Job: insulate eight coils from a stepper's stator, one former at each end of the stack. The same piece must serve both ends, so 2,000 a year.

Datum: the stack's end face and the motor's axis. The stack is 22 long. Its poles are 5.6 wide, the backs of the 11.2 wide pole shoes lie 19.2 from the axis, and the yoke is an octagon 49.4 across flats inside. The slots' inner corners are rounded 0.3.

The coils build up 3.3 above whatever covers the stack. At the rear end a ring-shaped circuit board, 49.2 across flats, lies 5.8 above the face. Its notch, 11.4 wide and 2 deep, sits over one pole and must fit one way only. Sixteen pins, 0.81 x 6.5, join coils and board: two in each corner of the octagon, 1.9 apart, 24.85 out. A lead insert needs a 6.5 wide gap in the notch, above height 4. At the front end the housing's insulating film leaves 7.3 above the face. The winding may reach 130 °C.

The piece has to slip into the slots, stay stiff while wire is pulled round it, and hold pins that get soldered. Glass-filled PA6 does that, moulded in a two-plate tool parted on the face that lies on the stack.

Liners 1 mm thick, 0.8 at their tips, run 10.7 down each slot. In the octagon's corners the section of the pin bosses runs down with them, up to 2.9 thick; it cools last and sets the moulding cycle. Two formers then leave 0.6 between them at the middle, so they can't meet before both are seated. They have 0.1 of play to the steel's flat sides and half a degree of draft. Beside the poles, sharp corners would clear the slots' rounded ones by only 0.02, so the liners' are rounded 0.3 as well and clear them by 0.14.

Above the stack, a 1 mm floor and walls hold the coil in. The coils end at 4.3 and the walls carry the board at 5.8, so 1.5 stays free. In the corners the rim drops to 4, with a boss that has two 0.8 holes, 2.8 deep, for the pins to press into. At one pole two tabs rise to 6.8. They key the board's notch, and the gap of 6.6 between them takes the insert. At the front end they stay 0.5 below the film.

The tabs fix which pole the notch sits over. If they were equally wide, a board laid upside down would fit as well, since notch and pins are symmetrical. So one tab is 1 mm narrower on its outer side: the right-hand one, seen from the board's side with the tabs at the top. The board's designer is asked to make the notch 1 mm narrower on that side too, 10.4 in all. An upside-down board then overlaps the wide tab by 0.9 and can't reach its seat. With the notch at 11.4 it still would.

The part in build123d (millimetres):

```python
"""Coil former. Lies on the stack's end face (z = 0); its liners reach down to the middle of the slots. The front one's bosses and tabs stay idle."""

from math import cos, radians, sin
from build123d import *

FINE_DRAFT = 0.5
POLES = 8
POLE_W, SHOE_W, SHOE_BACK, YOKE_AF = 5.6, 11.2, 19.2, 49.4
FORMER_WALL, FORMER_H, FORMER_PLAY, LINER_L = 1, 5.8, 0.1, 10.7  # the board lies 1.5 above the coils; its joints are clipped to 0.8
RIM_H, BOSS_R, BOSS_W = 4, 23.7, 3.9  # the former's rim, with a boss for two terminals in each corner
TAB_GAP, TAB_H, TAB_CUT = 6.6, 6.8, 1  # two tabs at the lead exit key the board and the insert; the one on +X is narrower, so that the board fits one way up only
LINER_R = 0.3  # on the liners' corners beside the poles, to clear the slots' rounded ones
TERMINAL_D = 0.8
TERMINAL_DEPTH = 2.8
TERMINAL_R = 24.85
TERMINAL_PITCH = 1.9
COIL_R = (SHOE_BACK + YOKE_AF / 2) / 2
COIL_INSIDE = POLE_W / 2 + FORMER_PLAY + FORMER_WALL
DOWN = (Align.CENTER, Align.CENTER, Align.MAX)


def turned(point, angle):
    x, y = point
    return x * cos(radians(angle)) - y * sin(radians(angle)), x * sin(radians(angle)) + y * cos(radians(angle))


def octagon(across, radius=0, bore=0):
    with BuildSketch() as shape:
        RegularPolygon(across / 2, POLES, major_radius=False, rotation=180 / POLES)
        if radius:
            fillet(shape.vertices(), radius)
        if bore:
            Circle(bore / 2, mode=Mode.SUBTRACT)
    return shape.sketch


def terminals():
    """The pins on either side of each coil, pole by pole from +X."""
    return [[turned((TERMINAL_R, -side * TERMINAL_PITCH / 2), (k + side / 2) * 360 / POLES) for side in (-1, 1)] for k in range(POLES)]


shoe, pole, yoke = SHOE_BACK + FORMER_PLAY, POLE_W / 2 + FORMER_PLAY, YOKE_AF / 2 - FORMER_PLAY
with BuildSketch() as walls:
    add(octagon(2 * yoke))
    add(octagon(2 * (yoke - FORMER_WALL)), mode=Mode.SUBTRACT)
    with PolarLocations(shoe + FORMER_WALL / 2, POLES):
        Rectangle(FORMER_WALL, SHOE_W)
with BuildSketch() as bosses:
    with PolarLocations(BOSS_R, POLES, start_angle=180 / POLES):
        Rectangle(yoke - shoe, BOSS_W, align=(Align.MIN, Align.CENTER))
    add(octagon(2 * yoke - FORMER_WALL), mode=Mode.INTERSECT)
with BuildSketch() as plate:
    add([walls.sketch, bosses.sketch])
    with PolarLocations(COIL_R, POLES):
        Rectangle(yoke - shoe - FORMER_WALL, 2 * COIL_INSIDE)
with BuildSketch() as liners:
    add(plate.sketch)
    with PolarLocations(COIL_R, POLES):
        Rectangle(2 * (yoke - shoe), 2 * pole, mode=Mode.SUBTRACT)
    fillet([v for v in liners.vertices() if any(abs(abs(turned((v.X, v.Y), k * 360 / POLES)[1]) - pole) < 0.01 for k in range(POLES))], LINER_R)
with BuildPart() as former:
    extrude(plate.sketch, FORMER_WALL, dir=(0, 0, 1))
    extrude(Pos(0, 0, FORMER_WALL) * walls.sketch, TAB_H - FORMER_WALL, dir=(0, 0, 1), taper=FINE_DRAFT)
    extrude(Pos(0, 0, FORMER_WALL) * bosses.sketch, RIM_H - FORMER_WALL, dir=(0, 0, 1), taper=FINE_DRAFT)
    extrude([-face for face in liners.sketch.faces()], LINER_L, taper=FINE_DRAFT)
    # the walls step down to the board's seat, and to the rim at the terminals and between the tabs
    with BuildSketch(Plane.XY.offset(FORMER_H)):
        Circle(YOKE_AF)
        with Locations((-TAB_CUT / 2, yoke)):
            Rectangle(SHOE_W - TAB_CUT, 4 * FORMER_WALL, mode=Mode.SUBTRACT)
    with BuildSketch(Plane.XY.offset(RIM_H)):
        Circle(YOKE_AF)
        with PolarLocations(COIL_R, POLES):
            Rectangle(2 * (yoke - shoe), SHOE_W, mode=Mode.SUBTRACT)
        with Locations((0, yoke)):
            Rectangle(TAB_GAP, 4 * FORMER_WALL)
    extrude(amount=TAB_H, mode=Mode.SUBTRACT)
    with Locations([(*at, RIM_H) for pair in terminals() for at in pair]):
        Cylinder(TERMINAL_D / 2, TERMINAL_DEPTH, align=DOWN, mode=Mode.SUBTRACT)

result = former.part
```
